Close the stern of an underwater vehicle's hull against 1.5 MPa of sea water, 120 a year. The hull is a polyethylene tube, 274 mm outside, with a 230 seal bore 44 deep (234 for the first 12, tapering to 230 at 18) and eight M5 screws through its wall 8 from its end, the datum; a flooded tail ring (bore 206.6, recess 260.6 x 8) is held by four M6 screws at radius 112, 30° above and below horizontal. Inside, 77 aft of the datum, sit a cooling plate (M5 at y ±15, ±45, z -58), a hot converter (four M4, 110 x 52, centred at z 24) and an M4 earth screw (26, 70); outside are M16 x 1.5 sockets at (±76, 0) and (0, -78), M20 x 1.5 at (0, 72), M10 x 1 at (32, -74), M8 x 1 at (-32, -74), an M6 anode at (0, -36) and an axial M8 eye pulling 1,000 N.

The part must seal, hold threads and carry heat into the sea, so it is turned from 6061-T6, drilled and tapped, then hard anodised. The seats and threads of the anode and the earth screw are masked, as both need bare metal and the film insulates. It is a cup: the floor lies 77 mm aft, and the space inside stays dry and adds lift.

The floor is 16 mm thick. As a clamped plate of 91 mm radius it sees 0.75 x 1.5 x (91/16)² = 36 MPa, and about 60 MPa if its edge gives. The cup's wall is 12 mm and thins to 6.75 beside the flange, where the sea squeezes it with 1.5 x 103/6.75 = 23 MPa.

The 42 mm spigot has two grooves for 7 mm O-rings, squeezed 1.5 mm. An 8 mm flange of 130 mm radius seats on the tube's end and takes the tail ring's screws. Three M6 jacking threads in it push the bulkhead out again.

A boss 7 mm high on the outer face keeps the eye's M8 thread blind, so the pull adds no leak path. The mouth is bored wider, to 98 and then 104 mm radius, to save weight.

The model, in build123d:

```python
"""Rear bulkhead. x runs aft along the hull's axis, and the tube's end, the brief's datum, is at x = 557; y points to starboard and z up."""

import math
from collections import namedtuple
from build123d import *

HULL_R = 137
HULL_REAR = 557
Seal = namedtuple("Seal", "cord squeeze groove relief land ramp wall")  # wall: behind each groove
SEAL_BORE_R = 115
SPIGOT_PLAY = 0.1
HULL_SEAL = Seal(7, 1.5, 8.5, 2, 12, 6, 3)  # 21% squeeze, and still 11% when the polyethylene is at 60 C
REAR_FLOOR, REAR_FACE, CUP_R, CUP_BORE_R = 634, 650, 103, 91  # the rear bulkhead is a cup, so that the tail is dry and lifts
REAR_NECK_X, REAR_NECK_BORE_R, CUP_MOUTH_R, CUP_TAPER = 542, 104, 98, (562, 574)  # the cup is bored wider at its mouth, to save weight
REAR_FLANGE_END, REAR_FLANGE_R, REAR_JACK_R = 565, 130, 124.5
TETHER_EYE_D = 8
TETHER_EYE_L = 13
TETHER_BOSS_R, TETHER_BOSS_H = 12, 7  # keeps the eye's thread blind
TAIL_CENTRE = 549
TAIL_ANGLES = (30, 150, 210, 330)
TAIL_SCREW_R = 112
TAIL_SCREW_SEAT = 590
TAIL_ANODE_Z = -36
PLATE_FOOT_T = 12
PLATE_SCREW_Y = (-45, -15, 15, 45)
PLATE_SCREW_Z = -58
Unit = namedtuple("Unit", "length width height holes plugs")  # a plug: where it sits, and the way it points
TOP_UP = (0, 0, 1)
CONVERTER = Unit(120, 64, 32, (110, 52), {name: ((x, y, 32), TOP_UP) for name, x, y in (("400 V", -30, -18), ("plus", -6, 0), ("minus", 6, 0))})
CONVERTER_Z, TETHER_Z, SENSOR_Y, SENSOR_Z = 24, 72, 32, -74
WET_PLUGS = ((-76, 0, 28), (76, 0, 90), (0, -78, 50))  # port thruster, starboard thruster, gripper: y, z, and how steeply the lead leaves to starboard
PITCH = {2.5: 0.45, 3: 0.5, 4: 0.7, 5: 0.8, 6: 1, 8: 1.25, 10: 1.5, 12: 1.75}
SIDES = (-1, 1)  # port, starboard


def sin(degrees):
    return math.sin(math.radians(degrees))


def cos(degrees):
    return math.cos(math.radians(degrees))


def tan(degrees):
    return math.tan(math.radians(degrees))


def frame(origin, z_dir, x_dir=None):
    return Plane(origin, x_dir=x_dir, z_dir=z_dir).location if x_dir else Plane(origin, z_dir=z_dir).location


def radial(x, r, angle):
    """On a cylinder about X, z outward; the angle rises from the port side."""
    out = Vector(0, -cos(angle), sin(angle))
    return frame(Vector(x, 0, 0) + out * r, out, (1, 0, 0))


def axial(x, r, angle, way):
    return frame(radial(x, r, angle).position, (way, 0, 0), (0, 1, 0))


def spot(at, *point):
    return (at * Pos(*point)).position


def heading(at, *way):
    return spot(at, *way) - at.position


Drilling = namedtuple("Drilling", "at along kind d depth pitch")


def hole(kind, at, d, depth, sink=0, pitch=0):
    return Drilling(spot(at, 0, 0, -sink), heading(at, 0, 0, -1), kind, d, depth, pitch or PITCH.get(d, 0))


def pilot(h):
    """Diameter and depth of the drill that goes ahead of a tap or reamer."""
    if h.kind == "tap":
        return round(h.d - h.pitch + 0.001, 2 if h.d <= 3 else 1), h.depth + 2 * h.pitch
    return (round(h.d - (0.2 if h.d <= 13 else 0.5), 1), h.depth + 0.8) if h.kind == "ream" else (h.d, h.depth)


def drill(holes):
    """Cuts the holes from the part that is being built."""
    tools = []
    for h in holes:
        d, depth = pilot(h)
        point = 0 if h.kind in ("flat", "cone") else d / 2 / tan(59)
        steps = [(h.d / 2, h.depth), (d / 2, h.depth)] if d != h.d else []
        floor = d / 2 - depth * tan(30) if h.kind == "cone" else d / 2
        section = Wire.make_polygon([(r, 0, z) for r, z in [(0, 0), (h.d / 2, 0), *steps, (floor, depth), (0, depth + point)]])
        tools.append(frame(h.at, h.along) * Solid.revolve(Face(section), 360, Axis.Z))
    add(tools, mode=Mode.SUBTRACT)


Arc = namedtuple("Arc", "x y radius")


def corners(points):
    """The outline with its chamfers cut."""
    out = []
    for k, p in enumerate(points):
        if isinstance(p, Arc) or len(p) == 2:
            out.append(p)
            continue
        for q in (points[k - 1], points[(k + 1) % len(points)]):
            f = p[2] / math.dist(p[:2], q[:2])
            out.append((p[0] + f * (q[0] - p[0]), p[1] + f * (q[1] - p[1])))
    return out


def outline(points, plane=Plane.XY):
    points = corners(points)
    with BuildSketch(plane) as sketch:
        with BuildLine():
            for a, b in zip(points[-1:] + points, points):
                RadiusArc(a[:2], b[:2], b.radius) if isinstance(b, Arc) else Line(a[:2], b)
        make_face()
    return sketch.sketch


def groove(x, width, r, root):
    return [(x, r), (x, root), (x + width, root), (x + width, r)]


def from_seam(seam, way, steps):
    return [(seam + way * p[0], *p[1:]) for p in steps]


def ring_seats(seal):
    """Where a hull joint's grooves begin, from the seam."""
    return [seal.land + seal.ramp + 1 + n * (seal.groove + seal.wall) for n in (0, 1)]


def spigot_length(seal):
    return ring_seats(seal)[1] + seal.groove + seal.wall


def groove_root(seal):
    """The ring is stretched onto it."""
    return SEAL_BORE_R - seal.cord + seal.squeeze


def spigot(seam, way, seal):
    r, root = SEAL_BORE_R - SPIGOT_PLAY, groove_root(seal)
    grooves = [p for x in ring_seats(seal) for p in groove(x, seal.groove, r, root)]
    return from_seam(seam, way, [(0, r + seal.relief), (seal.land - 0.5, r + seal.relief, 0.5), (seal.land - 0.5, r), *grooves, (spigot_length(seal), r, 1)])


def land_depth(outside_r, seal):
    """From the outside of a joint to its spigot's land."""
    return outside_r - SEAL_BORE_R - seal.relief + SPIGOT_PLAY


AFT_SCREWS = [radial(TAIL_CENTRE, HULL_R, a) for a in range(0, 360, 45)]
TAIL_SCREWS = [axial(TAIL_SCREW_SEAT, TAIL_SCREW_R, a, 1) for a in TAIL_ANGLES]
WET_SOCKETS = [frame((REAR_FACE, y, z), (1, 0, 0), (0, cos(a), -sin(a))) for y, z, a in WET_PLUGS]
TETHER_EYE = frame((REAR_FACE + TETHER_BOSS_H, 0, 0), (1, 0, 0), (0, 1, 0))
TETHER, DEPTH_GAUGE, HULL_PLUG = (frame((REAR_FACE, y, z), (1, 0, 0)) for y, z in ((0, TETHER_Z), (SENSOR_Y, SENSOR_Z), (-SENSOR_Y, SENSOR_Z)))
TAIL_ANODE = frame((REAR_FACE, 0, TAIL_ANODE_Z), (1, 0, 0))
PLATE_SCREWS = [frame((REAR_FLOOR - PLATE_FOOT_T, y, PLATE_SCREW_Z), (-1, 0, 0)) for y in PLATE_SCREW_Y]
CONVERTER_AT = frame((REAR_FLOOR, 0, CONVERTER_Z), (-1, 0, 0), (0, 1, 0))
UNIT_FOOT = 3


def unit_screws(unit):
    return [Pos(j * unit.holes[0] / 2, k * unit.holes[1] / 2, UNIT_FOOT) for j in SIDES for k in (SIDES if unit.holes[1] else (0,))]


EARTH = frame((REAR_FLOOR, 26, 70), (-1, 0, 0), (0, 1, 0))
HULL_WALL = land_depth(HULL_R, HULL_SEAL)


def tail_r(x):
    return math.sqrt(HULL_R**2 - (x - TAIL_CENTRE) ** 2)


REAR_NOSE, REAR_T, CUP_CORNER = HULL_REAR - spigot_length(HULL_SEAL), REAR_FACE - REAR_FLOOR, TAIL_CENTRE + math.sqrt(HULL_R**2 - CUP_R**2)
BULKHEAD = [(REAR_FLOOR, 0), (REAR_FLOOR, CUP_BORE_R), (CUP_TAPER[1], CUP_BORE_R), (CUP_TAPER[0], CUP_MOUTH_R), (REAR_NECK_X, CUP_MOUTH_R, 1), (REAR_NECK_X, REAR_NECK_BORE_R),
            (REAR_NOSE, REAR_NECK_BORE_R, 1), *spigot(HULL_REAR, -1, HULL_SEAL)[::-1], (HULL_REAR, REAR_FLANGE_R), (REAR_FLANGE_END, REAR_FLANGE_R, 1),
            (REAR_FLANGE_END, CUP_R), (CUP_CORNER, CUP_R), Arc(REAR_FACE, tail_r(REAR_FACE), HULL_R), (REAR_FACE, TETHER_BOSS_R),
            (REAR_FACE + TETHER_BOSS_H, TETHER_BOSS_R, 0.5), (REAR_FACE + TETHER_BOSS_H, 0)]
BULKHEAD_OUTER_HOLES = [*(hole("tap", at, 16, REAR_T + 3.5, pitch=1.5) for at in WET_SOCKETS), hole("tap", DEPTH_GAUGE, 10, REAR_T + 2.5, pitch=1), hole("tap", HULL_PLUG, 8, REAR_T + 2.5, pitch=1),
                        hole("tap", TETHER, 20, REAR_T + 3.5, pitch=1.5), hole("tap", TETHER_EYE, TETHER_EYE_D, TETHER_EYE_L + 2), hole("tap", TAIL_ANODE, 6, 9.5)]
REAR_JACKS = [hole("tap", axial(REAR_FLANGE_END, REAR_JACK_R, a, 1), 6, REAR_FLANGE_END - HULL_REAR + 2.5) for a in (60, 180, 300)]  # jacking threads for three of the tail's screws
BULKHEAD_JIG_HOLES = [*(hole("tap", at, 5, 9.5, PLATE_FOOT_T) for at in PLATE_SCREWS), *(hole("tap", CONVERTER_AT * at, 4, 9, UNIT_FOOT) for at in unit_screws(CONVERTER)), hole("tap", EARTH, 4, 9),
                      *(hole("tap", at, 5, 10.5, HULL_WALL) for at in AFT_SCREWS), *(hole("tap", at, 6, 10.5, TAIL_SCREW_SEAT - REAR_FLANGE_END) for at in TAIL_SCREWS), *REAR_JACKS]

with BuildPart() as part:
    revolve(outline(BULKHEAD), Axis.X)
    drill([*BULKHEAD_OUTER_HOLES, *BULKHEAD_JIG_HOLES])

result = part.part
```
